The turning half of a scanning rangefinder. Heights from the deck, radii from the axis, mm.
- Bearing: bore 30, height 11.3 to 18.3; a ring below it has three screws at radius 12.1.
- Drive: 2 mm round belt at height 16.8, from a 12.6 pitch pulley at 1,800 rpm. Needed: 360 rpm.
- Optical fork: 3 mm gap centred on radius 29.4, open upward from 9.1; its top is at 12.9. It needs 15 marks a turn, one distinct.
- Fixed neighbours: bearing clamp to radius 27, its screws to height 21.5; housing wall at radius 33.2; a coil 14 across up to 21.2, with a 6 mm light beam up its middle.
- It carries a 19.7 coil inside the bearing, and a circuit board at 27 with screws at radius 24 (90°, 210°, 330°) and (±22.5, 9).
- A cover, 62.4 inside, fits over it from height 21.
- 300 a year.

A belt groove round the rim would need a mould with slides, too dear for 300 a year. I print the rotor in tough resin.

The pitch diameter is 5 x 12.6 = 63 mm. The groove takes half the belt's thickness, so the belt can be rolled off over the lip. The hub is 29.9 mm and slips into the bearing with 0.1 mm for retaining compound, up to a shoulder of 16.3 mm radius.

Hub and rim join in a 1.8 mm web at height 22.2, which clears the clamp's screws by 0.7 mm. A 12 mm hole in it passes the light.

The marks are 1.2 mm thick teeth that hang to height 10.2. They reach 2.7 mm into the fork with 0.9 mm on either side. Gaps are 6 mm and the index gap is 9 mm.

Three bosses in the hub surround the coil and take the ring's screws. Five more, 3 mm high, carry the board. A spigot of 61.6 mm guides the cover on with 0.4 mm all round. The three screws at radius 24 hold the cover too, and centre it within 0.2 mm by its 2.4 mm holes.

The part in build123d (millimetres):

```python
"""Lidar rotor."""

import math
from build123d import *

PILOT = 1.6
DRAFT, LEAST_DRAFT, ROOT_R = 1, 0.6, 0.4  # two angles in degrees, and the fillets' radius
BELT_D = 2
BELT_Z = 16.8
ROTOR_PITCH = 63
BEARING_ID = 30
BEARING_W = 7
BEARING_Z = 11.3
BEARING_TOP, SEAT_LEAD = BEARING_Z + BEARING_W, 0.4
BEARING_PLAY = 0.1
INNER_SHOULDER = 16.3
INNER_SCREW_R = 12.1
SCREW_START = 30
BOSS_D = 4.4
WEB_Z, WEB_TOP, WEB_HOLE, HUB_IN = 22.2, 24, 12, 13.4
ROTOR_IN, ROTOR_Z, FLANGE_R, FLANGE_TOP, LIP_TOP, SPIGOT_R = 28.8, 14.6, 32.2, 15.6, 19.2, 30.8
TEETH, TOOTH_T, TOOTH_Z, TOOTH_GAP, INDEX_GAP = 15, 1.2, 10.2, 6, 9
FORK_R = ROTOR_IN + TOOTH_T / 2
COVER_SCREW_R = 24
COVER_SCREW_START = 90
SCAN_Z = 27
OPTICS_SCREW = (22.5, 9)
UP = (Align.CENTER, Align.CENTER, Align.MIN)
CUT = Mode.SUBTRACT


def tan(degrees):
    return math.tan(math.radians(degrees))


def polar(r, degrees):
    return r * math.cos(math.radians(degrees)), r * math.sin(math.radians(degrees))


def three(r, start=SCREW_START):
    return [polar(r, start + 120 * k) for k in range(3)]


def pair(x, y):
    return [(x, y), (-x, y)]


SCAN_HOLES = three(COVER_SCREW_R, COVER_SCREW_START) + pair(*OPTICS_SCREW)


def rod(d, z0, z1, mode=Mode.ADD, draft=0):
    """A round feature along z, d across at z0, that narrows by its draft toward z1."""
    far = d / 2 - abs(z1 - z0) * tan(draft)
    with Locations((0, 0, min(z0, z1))):
        if draft:
            Cone(*((d / 2, far) if z0 < z1 else (far, d / 2)), abs(z1 - z0), align=UP, mode=mode)
        else:
            Cylinder(d / 2, abs(z1 - z0), align=UP, mode=mode)


def profile(*points):
    """A half section (r, z) to revolve about z."""
    with BuildSketch(Plane.XZ) as section:
        Polygon(*points, align=None)
    return section.sketch


def corners_at(shape, z):
    """The edges of a solid that lie at height z."""
    return shape.edges().filter_by(lambda edge: abs(edge.bounding_box().min.Z - z) < 0.01 and edge.bounding_box().size.Z < 0.01)


hub, floor, belt = (BEARING_ID - BEARING_PLAY) / 2, (ROTOR_PITCH - BELT_D) / 2, ROTOR_PITCH / 2
groove, lean = 0.55 * BELT_D, 0.1
with BuildPart() as rotor:
    with BuildSketch(Plane.XZ):
        with BuildLine():
            Polyline((belt, BELT_Z + groove), (belt - lean, LIP_TOP), (SPIGOT_R, LIP_TOP), (SPIGOT_R - lean, WEB_TOP),  # lip, and spigot for the cover
                     (WEB_HOLE / 2, WEB_TOP), (WEB_HOLE / 2, WEB_Z), (HUB_IN - 2 * lean, WEB_Z), (HUB_IN, BEARING_Z),
                     (hub - SEAT_LEAD, BEARING_Z), (hub, BEARING_Z + SEAT_LEAD), (hub, BEARING_TOP),  # bearing seat
                     (INNER_SHOULDER - lean, BEARING_TOP), (INNER_SHOULDER, WEB_Z), (ROTOR_IN - 2 * lean, WEB_Z), (ROTOR_IN, ROTOR_Z),
                     (FLANGE_R - lean, ROTOR_Z), (FLANGE_R, FLANGE_TOP), (belt, BELT_Z - groove))
            ThreePointArc((belt, BELT_Z - groove), (floor, BELT_Z), (belt, BELT_Z + groove))
        make_face()
    revolve(axis=Axis.Z)
    fillet(corners_at(rotor, WEB_Z).sort_by(SortBy.RADIUS)[1:], ROOT_R)
    fillet(corners_at(rotor, LIP_TOP).sort_by(SortBy.RADIUS)[0], ROOT_R)
    revolve(profile((ROTOR_IN, ROTOR_Z), (ROTOR_IN + lean, TOOTH_Z), (ROTOR_IN + TOOTH_T - lean, TOOTH_Z), (ROTOR_IN + TOOTH_T, ROTOR_Z)), Axis.Z)
    with BuildSketch(Plane.XY.offset(TOOTH_Z)):  # encoder teeth; one wider gap is the index
        with PolarLocations(FORK_R, TEETH):
            Rectangle(4, TOOTH_GAP)
        with Locations((FORK_R, 0)):
            Rectangle(4, INDEX_GAP)
    extrude(amount=ROTOR_Z - TOOTH_Z, taper=DRAFT, mode=CUT)
    with Locations(*three(INNER_SCREW_R)):
        rod(BOSS_D, WEB_Z, BEARING_Z, draft=LEAST_DRAFT)
        rod(PILOT, BEARING_Z, WEB_TOP, CUT)
    with Locations(*SCAN_HOLES):
        rod(BOSS_D, WEB_TOP, SCAN_Z, draft=DRAFT)
    fillet([e for e in corners_at(rotor, WEB_TOP) if abs(e.radius - BOSS_D / 2) < 0.01], ROOT_R)
    with Locations(*SCAN_HOLES):
        rod(PILOT, SCAN_Z, WEB_Z, CUT)

result = rotor.part
```
